Films are laid on this part one at a time, and the next machine's gripper lifts them off. Positions are from its centre, in mm; "behind" is toward the gripper.

- Films: 0.2 thick, 140 to 240 wide, 250 to 300 long. They scratch easily. Their rear edge always lies 150 behind the centre.
- The film must stay where it is laid, and the lower of two must be held while the upper is lifted. Vacuum of 50 kPa is available.
- Supports underneath: a 12 wide cross bar centred 33 behind, and two 12 wide ribs at ±68, reaching from 39 to 139 behind.
- Two M12 × 1 sensors look up at the film. A vacuum ejector with two M4 holes, 50 apart, hangs below.
- Uprights leave 262 across.
- Pressing heads: 314 N at most.
- 20 a year.

Flatness and a smooth face come with tooling plate, so the nest is routed from 6061, 250 × 320 × 12 mm. That gives the largest film 5 mm at each side and 10 mm at each end.

Two grooves, 6 mm wide, 1 mm deep and 230 mm long, hold the film. They must be covered by every size. At ±52 mm their rounded rims lie 14.7 mm inside the narrowest film. Because films line up at the rear edge, the grooves are shifted 25 mm back, which leaves 9.7 mm at both ends of the shortest film. With the rounding they are 6.6 mm wide at the surface, and their 3,030 mm² there at 50 kPa holds with 151 N. A 5 mm port feeds each from below.

Four M5 screws go down into bar and ribs, with heads 0.5 mm below the surface. The 12 mm thickness leaves 6.5 mm under those heads and gives the sensors a full thread.

Every edge of the top face is rounded by 0.3 mm. Left sharp, the rims of the grooves, screw pockets and holes can scratch the film, above all those of the grooves, onto which the vacuum pulls it down.

The part in CadQuery (millimetres):

```python
"""Delivery nest."""

import cadquery as cq

GRID = 30
PICK_Y = -100
FEED_TRAVEL = 450
GANTRY_Y = 434
TIE_Y = GANTRY_Y - 1.5 * GRID
TIE_T = 12
RIB_X = 68
NEST, NEST_Y, NEST_SENSORS = (250, 320, 12), PICK_Y + FEED_TRAVEL, [(-18, -60), (18, -60)]
NEST_TIE_SCREWS, NEST_RIB_SCREW = (-40, 40), 80
NEST_GROOVE, NEST_GROOVE_AT, NEST_PORT_Y, NEST_EJECTOR_Y = (6, 230, 1), (52, 25), -40, -142  # vacuum holds the film where it is laid
EJECTOR_HOLES = 50
CLEAR = {3: 3.4, 4: 4.5, 5: 5.5, 6: 6.6, 8: 9}
COUNTERBORE = {3: 6.2, 4: 7.8, 5: 9.5, 6: 11, 8: 14}
SUNK = {d: d + 0.5 for d in CLEAR}

NEST_SCREWS = [(x, TIE_Y - TIE_T / 2 - NEST_Y) for x in NEST_TIE_SCREWS] + [(x, TIE_Y + NEST_RIB_SCREW - NEST_Y) for x in (-RIB_X, RIB_X)]
NEST_GROOVES = [(x, NEST_GROOVE_AT[1]) for x in (-NEST_GROOVE_AT[0], NEST_GROOVE_AT[0])]
NEST_PORTS = [(x, NEST_PORT_Y) for x in (-NEST_GROOVE_AT[0], NEST_GROOVE_AT[0])]
NEST_EJECTORS = [(x, NEST_EJECTOR_Y) for x in (-EJECTOR_HOLES / 2, EJECTOR_HOLES / 2)]

nest = (
    cq.Workplane("XY")
    .box(*NEST, centered=(True, True, False))
    .edges("|Z")
    .fillet(8)
    .faces(">Z")
    .workplane(origin=(0, 0, NEST[2]))
    .pushPoints(NEST_SCREWS)
    .cboreHole(CLEAR[5], COUNTERBORE[5], SUNK[5])
    .pushPoints(NEST_SENSORS)
    .hole(12)  # M12 x 1 sensors
    .pushPoints(NEST_GROOVES)
    .slot2D(NEST_GROOVE[1], NEST_GROOVE[0], 90)
    .cutBlind(-NEST_GROOVE[2])
    .pushPoints(NEST_PORTS)
    .hole(5)
    .pushPoints(NEST_EJECTORS)
    .hole(4)
    .faces(">Z")
    .edges()
    .fillet(0.3)  # no sharp rim under the film
)

result = nest
```
